A cast-iron disc, 18 mm thick, lies on the table of a press and is turned by hand to bring different slots under the ram. We need the pivot that keeps it centred, 3,000 a year.

The disc has a blind hole, 10 H7 and 12 mm deep, in its underside. The table has a 10 H7 hole that goes right through 50 mm of iron. The pivot must stay in the disc when someone lifts it off for cleaning, and drop back into the table without fuss. Pressing loads go straight from disc to table, so the pivot sees only the sideways push of a hand. Oil and grit get in.

With both holes the same size, the pin needs two diameters: one that grips and one that turns. I turn both in one cut from free-cutting bar, so they are true to each other; the load is too small to call for a better steel.

The seat is 10.028 mm, held to js6, which leaves it at least 0.007 tight in any H7 hole. It is 11 long in a hole of 12, so it never bottoms and lifts the disc. The journal is 9.95, loose enough to turn with some oil and grit, and 19 long, nearly two diameters, so the disc is guided well before it lands. Chamfers of 0.8 at both ends start the press fit and help the pin find the table's hole.

The part in OpenSCAD (millimetres):

```openscad
// Anvil pin.

$fn = 96;

RUN_PLAY = 0.05;
PIN_HOLE = 10;
PIN_IN = 11;
PIN_OUT = 19;
PIN_CHAMFER = 0.8;
PIN_SEAT = PIN_HOLE + 0.028;  // the middle of s6, pressed into the anvil
PIN_JOURNAL = PIN_HOLE - RUN_PLAY;  // turning in the table

module pin() {
    rotate_extrude()
        polygon([
            [0, -PIN_OUT],
            [PIN_JOURNAL / 2 - PIN_CHAMFER, -PIN_OUT],
            [PIN_JOURNAL / 2, -PIN_OUT + PIN_CHAMFER],
            [PIN_JOURNAL / 2, 0],
            [PIN_SEAT / 2, 0],
            [PIN_SEAT / 2, PIN_IN - PIN_CHAMFER],
            [PIN_SEAT / 2 - PIN_CHAMFER, PIN_IN],
            [0, PIN_IN]
        ]);
}

pin();
```
